One small gear has to serve at two places in a toy's drive, 120,000 a year in all.
- On the motor's 2 mm shaft, at about 10,500 rpm: it drives a 44-tooth spur wheel, 2 mm wide, 13.65 mm away, at 4.4 to 1.
- On a 2 mm knurled steel shaft, at 390 rpm: it drives an 18-tooth crown gear whose teeth cover 1.85 mm of the pinion's length and may shift along it by 0.6 mm. The crown's tooth roots lie 3.25 mm from the shaft's axis.
- Module 0.5, pressure angle 20°.
- Torque at the second place: 12 mN·m in use, 48 mN·m for seconds at stall.
- It must not slip on either shaft.

The 4.4 to 1 against 44 teeth fixes ten teeth. So few would have thin feet, and the centre distance offers the cure: 13.65 mm is 0.15 mm more than the standard 13.5, which is a profile shift of 0.3 modules. The shift thickens the feet and leaves 1.07 mm of wall over the bore. The tips reach 3.09 mm, 0.16 mm short of the crown's roots.

A width of 3.6 mm covers the crown's 1.85 mm with room for its 0.6 mm of travel, and is ample for the 2 mm wheel. The bore is 1.95 mm, a press fit on 2 mm, with a lead-in at both ends, so the gear can go on either way round.

Acetal moulds accurately and runs quietly. In use a tooth carries 12 / 2.5 = 4.8 N, at most 25 MPa at its foot. Stall gives four times that, up to 100 MPa, and acetal yields at about 65: the teeth may bend, so stall needs a test before the gear is released.

The part in CadQuery (millimetres):

```python
"""Pinion."""

import math
import cadquery as cq

PRESSED = 1.95
MODULE, PRESSURE, SHIFT, ADDENDUM, THINNING = 0.5, 20, 0.3, 0.88, 0.05
PINION_TEETH = 10
PINION_W = 3.6


def polar(radius, degrees):
    return radius * math.cos(math.radians(degrees)), radius * math.sin(math.radians(degrees))


def half_tooth(teeth, shift, radius):
    """Half the angle that an involute tooth takes at this radius, in degrees."""
    def involute(angle):
        return math.tan(angle) - angle
    pitch, pressure = MODULE * teeth / 2, math.radians(PRESSURE)
    base, thick = pitch * math.cos(pressure), MODULE * (math.pi / 2 + 2 * shift * math.tan(pressure)) - THINNING
    return math.degrees(thick / (2 * pitch) + involute(pressure) - involute(math.acos(min(base / radius, 1))))


def gear_outline(teeth, shift=0):
    """A spur gear with a tooth on +x."""
    pitch = MODULE * teeth / 2
    root, tip = pitch + MODULE * (shift - 1.2), pitch + MODULE * (shift + ADDENDUM)
    start = max(pitch * math.cos(math.radians(PRESSURE)), root + 0.1)
    flank = [(r, half_tooth(teeth, shift, r)) for r in (start, (start + tip) / 2, tip)]
    foot = flank[0][1] + math.degrees(0.03 / root)
    outline = cq.Workplane("XY").moveTo(*polar(root, -foot))
    for k in range(teeth):
        turn = 360 * k / teeth
        rising, falling = [polar(r, turn - a) for r, a in flank], [polar(r, turn + a) for r, a in flank[::-1]]
        outline = (
            outline.lineTo(*rising[0])
            .threePointArc(*rising[1:])
            .lineTo(*falling[0])
            .threePointArc(*falling[1:])
            .lineTo(*polar(root, turn + foot))
            .lineTo(*polar(root, turn + 360 / teeth - foot))
        )
    return outline.close()


def bore(diameter, length):
    """A bore with a lead-in at both ends."""
    r = diameter / 2
    return (
        cq.Workplane("XZ")
        .polyline([(0, 0), (r + 0.2, 0), (r, 0.3), (r, length - 0.3), (r + 0.2, length), (0, length)])
        .close()
        .revolve(360, (0, 0), (0, 1))
    )


teeth = PINION_TEETH
shift = SHIFT
width = PINION_W

result = gear_outline(teeth, shift).extrude(width).cut(bore(PRESSED, width))
```
